A satellite receiver with a compass stands on a short mast above one of a drone's booms, away from the power leads. Design the piece that fixes the mast to the boom.

The boom is a level tube, 32 mm outside, and may not be drilled here. Its axis is the datum. The mast ends in an M5 stud, 7.5 mm long, with a flat shoulder above it, and must stand upright. Mast and receiver weigh about 60 g, with their centre some 85 mm above the axis.

The compass must keep its heading through vibration and 2 g landings, yet the workshop should be able to turn the mast upright, or replace it, with one hex key. It lives outdoors. One goes on each aircraft, so 200 a year.

With no holes allowed in the tube, the foot has to grip it. I make it a slit ring, milled from 6061-T6 plate 12 mm thick.

The bore is 32.2 mm, to slide on stock tube, and the ring round it is 2.9 mm thick, thin enough to flex. A 2 mm slit runs out through an ear on one side. One M3 screw, 24 mm from the axis, passes the upper half and threads into the lower one, so there is no nut to hold. Slackening it frees the foot to turn until the mast is upright.

On top, a 12 mm wide boss rises to 27 mm above the axis. Its M5 thread runs through to the bore, 10.9 mm deep, so the 7.5 mm stud seats on its shoulder before it can touch the boom. Fillets of 3.5 mm blend boss and ear into the ring. The load is small: 0.06 kg × 9.81 × 2 is 1.2 N. Taken sideways, 85 mm above the axis, it would turn the foot on the boom with 0.1 N m. A pull of 500 N in the M3 screw, at a friction of 0.15, holds 0.15 × 500 N × 2 × 16 mm, or 2.4 N m.

A tight shoulder alone doesn't secure the compass's heading: vibration can loosen it, and the stud then turns in the M5 thread. So the boss has an M4 hole, tapped from one flat face of the plate into the M5 thread, 23 mm above the axis, for a brass-tipped set screw, 5 mm long, that bears on the stud. Pressed on with 300 N, the stud rubs on the tip and on the thread opposite, which hold 0.15 × 300 N × 2 × 2.5 mm, or 225 N mm. The 1.2 N, even 5 mm off the mast's own axis, would turn it with 6 N mm. With a button head on the M3 screw, one 2 mm key turns both, and the mast then unscrews by hand. Both screws go in with removable thread locker.

The part in CadQuery (millimetres):

```python
"""Mast foot. A slit ring; z runs along the boom, and y up."""

import math
import cadquery as cq

CLEAR = {2.5: 2.9, 3: 3.4, 4: 4.5, 5: 5.5}
LEAD_IN = 0.4
BOOM_D = 32
TUBE_PLAY = 0.2
SLIT = 2
FOOT_R = 19
FOOT_W = 12
FOOT_TOP = 27
FOOT_EAR = 29

FOOT_SCREW, FOOT_EAR_H = 24, 7
STUD_LOCK = 23  # height of the M4 set screw that keeps the mast's stud from turning


def on_ring(edge):
    """Whether an edge lies where the socket or the ear meets the ring."""
    c = edge.Center()
    return abs(math.hypot(c.x, c.y) - FOOT_R) < 0.01 and min(abs(c.x), abs(c.y)) > 1


socket = (
    cq.Workplane("XY")
    .box(FOOT_W, FOOT_TOP, FOOT_W, centered=(True, False, True))
    .edges("|Z and >Y")
    .fillet(1)
)
ear = (
    cq.Workplane("XY")
    .box(FOOT_EAR, 2 * FOOT_EAR_H, FOOT_W, centered=(False, True, True))
    .edges("|Z and >X")
    .fillet(1)
)

foot = (
    cq.Workplane("XY")
    .circle(FOOT_R)
    .extrude(FOOT_W / 2, both=True)
    .union(socket)
    .union(ear)
    .edges("|Z")
    .filter(on_ring)
    .fillet(3.5)
)

# the boom's bore, with its lead-in
foot = (
    foot.faces(">Z")
    .workplane(origin=(0, 0, 0))
    .hole(BOOM_D + TUBE_PLAY)
    .faces(">Z")
    .edges("%CIRCLE")
    .edges(cq.selectors.RadiusNthSelector(2))
    .chamfer(LEAD_IN)
)

foot = (
    foot.cut(cq.Workplane("XY").box(FOOT_EAR, SLIT, 2 * FOOT_W, centered=(False, True, True)))
    .cut(cq.Workplane("XZ").center(FOOT_SCREW, 0).circle(CLEAR[3] / 2).extrude(-FOOT_EAR_H))
    .cut(cq.Workplane("XZ").center(FOOT_SCREW, 0).circle(3 / 2).extrude(FOOT_EAR_H))
    .cut(cq.Workplane("XZ").circle(5 / 2).extrude(-FOOT_TOP))
    .cut(cq.Workplane("XY").center(0, STUD_LOCK).circle(4 / 2).extrude(FOOT_W / 2))  # ends inside the M5 thread
)

result = foot
```
